Shoulder beam for a waiter robot, 200 a year. It joins the spine to two fixed arms that hold a loaded tray.

Origin: the beam's centre, with x along it.
- Two steel uprights, 25 mm square, end under the beam at x = ±45, 12.5 below its axis.
- A neck tube, 25 mm square, stands on its middle, 12.5 above the axis.
- A 6 mm steel shoulder plate laps each end from behind, 12.5 behind the axis. Its tongue is 22 high and starts at x = ±96; the plate widens to 50 high from ±148 outward.
- A control panel hangs behind on four M4 standoffs, two of them at x = ±25 on the axis. They must screw in from the rear, and nobody can reach inside.

All steel neighbours are welded on. Each arm puts 83 N down at x = ±202 and twists the beam with 25 N m. The robot's shell leaves an opening of 50 mm diameter round the beam.

The tray twists this beam, so a closed section is right. An open angle of the same weight would wind up. I take 25 x 25 x 2 mm square tube in S235: it matches the uprights and the neck, so the tubes meet at equal width, and its diagonal, 33 mm over the rounded corners, passes the 50 mm opening.

In torsion, 25 N m gives 25,000 / (2 x 23² x 2) = 12 MPa. In bending, 83 N at 145 mm outside the upright makes 12 N m, or about 10 MPa. Both are far below the yield of 235 MPa.

The bar is sawn 322 mm long. Each end thus gives the shoulder plate 65 mm of lap for its weld.

Two 6 mm holes at ±25 in the rear face take blind rivet nuts, as the inside cannot be reached. They are countersunk to 7 mm, so the nuts sit flush and the standoffs seat on the tube. The holes lie at mid-height, where vertical bending is least.

The part in build123d (millimetres):

```python
"""Crossbar, centred on the origin. The beam's x runs along z here; y points to the rear."""

from build123d import *

CAP_Z = 1146
RIVET_HOLE, RIVET_SINK = 6, 7  # flush rivet nuts M4
TUBE = 25
TUBE_T = 2
TUBE_R = 3
CROSSBAR_L = 322
PANEL_TOP = [(-25, CAP_Z), (25, CAP_Z)]
BACK = (0, 1, 0)


def facing(point, way, x_dir=None):
    """A place whose z axis points along way."""
    return Location(Plane(origin=point, z_dir=way, x_dir=x_dir))


def square_tube(size, wall, length, start=0):
    with BuildPart() as tube:
        with BuildSketch(Plane.XY.offset(start)):
            RectangleRounded(size, size, TUBE_R)
            RectangleRounded(size - 2 * wall, size - 2 * wall, TUBE_R - wall, mode=Mode.SUBTRACT)
        extrude(amount=length - start)
    return tube.part


with BuildPart() as tube:
    add(square_tube(TUBE, TUBE_T, CROSSBAR_L / 2, -CROSSBAR_L / 2))
    with Locations(*[facing((0, TUBE / 2, x), BACK) for x, _ in PANEL_TOP]):
        CounterSinkHole(RIVET_HOLE / 2, RIVET_SINK / 2, TUBE_T, 90)

result = tube.part
```
